This core carries the magnetic flux in the rotor of a small two-pole induction motor on 60 Hz. The rotor runs in water, so a sealed jacket covers the core.

- Stator: 40 mm long, bore 46.2 mm, 16 slots. A can, a film of water and the jacket share the gap, which should otherwise be as small as possible.
- Jacket: a thin steel cup, 43.4 mm inside, pushed on from the front. It must end up tight.
- Sleeve: 15.04 mm outside, through the middle; it takes the torque of up to 0.35 N m.
- Cage: 22 round copper bars of 3 mm, their centres on a 38 mm circle. They are slid through and brazed to a copper ring at each end, with the core in the furnace.
- Speed: about 3,300 rpm.
- Quantity: 100,000 a year.

Changing flux would drive eddy currents through solid steel, so the core is a stack of 80 stamped sheets, each 0.5 mm thick. They are interlocked in the die, because glue would not survive the brazing furnace.

The stack is 40 mm long, like the stator. It measures 43.48 mm across and so sits 0.08 mm tight in the jacket, with 1.36 mm a side to the stator. A jacket that tight would be hard to start squarely. The first four sheets are therefore only 43.36 mm across and guide it on.

The 15 mm bore holds the sleeve with 0.04 mm of interference.

The bars' holes are 3.1 mm, which lets the bars slide in. Between neighbouring holes 2.3 mm of steel remains, and 1.2 mm outside them. Both are well over the sheet's thickness, so they can be punched cleanly. The closed holes also give the jacket an unbroken surface to lie on.

The model, in CadQuery:

```python
"""Rotor core."""

import cadquery as cq

PRESS = 0.04  # interference on the sleeve; twice this in the drawn jacket
SLEEVE_D = 15
CORE_L = 40
ROTOR_D = 43.4
CORE_LEAD = 2
BARS = 22
BAR_D = 3
BAR_PLAY = 0.1
BAR_R = 19


def ring(outer, inner, length):
    return cq.Workplane("XY").circle(outer / 2).circle(inner / 2).extrude(length)


core = (
    ring(ROTOR_D + 2 * PRESS, SLEEVE_D, CORE_L)
    .cut(ring(ROTOR_D + 1, ROTOR_D - PRESS, CORE_LEAD))  # the first sheets are smaller, and pilot the jacket
    .faces(">Z")
    .workplane(origin=(0, 0, CORE_L))
    .polarArray(BAR_R, 0, 360, BARS)
    .hole(BAR_D + BAR_PLAY)
)

result = core
```
